On a racing quadcopter the video antenna screws on to a threaded socket, and the motors' shaking tends to undo it. This washer has to prevent that.

- It goes over the socket's 6.35 mm thread.
- Below it lies the socket's own fixing nut, 8 mm across flats and 9.2 mm across corners.
- Above it comes the antenna's nut, of the same flats. The antenna seats metal to metal on the socket's end, and then 2.2 mm remain between the two nuts.
- That metal seat carries the radio signal, so the washer must not hold the antenna off it when tightened by hand or with a small spanner.
- There is room for 13 mm across.
- It is used outdoors, and the antenna comes off for transport.
- 300 a year, plus spares.

The gap between the nuts is fixed at 2.2 mm, so a washer slightly thicker than that is always squeezed by the same amount. I take 2.5 mm. The antenna presses it together by 0.3 mm, or 12%, and the friction under its nut resists the shaking.

A hard washer of this thickness would keep the antenna off its seat and spoil the signal. Silicone gives way under a light turn of the nut, and springs back each time the antenna comes off.

The hole is 6.7 mm and slips over the thread. The outside is 10.3 mm, a little more than the nuts' corners, so both nuts press on rubber all round. It is a plain ring, cut from sheet.

CAD program (build123d, mm):

```python
"""Antenna washer."""

from build123d import *

SMA_HOLE = 6.7
WASHER_D, WASHER_T = 10.3, 2.5  # squeezed to 2.2, which keeps the antenna from working loose
BOTTOM = (Align.CENTER, Align.CENTER, Align.MIN)
outside = WASHER_D
bore = SMA_HOLE
length = WASHER_T

with BuildPart() as part:
    Cylinder(outside / 2, length, align=BOTTOM)
    Hole(bore / 2)

result = part.part
```
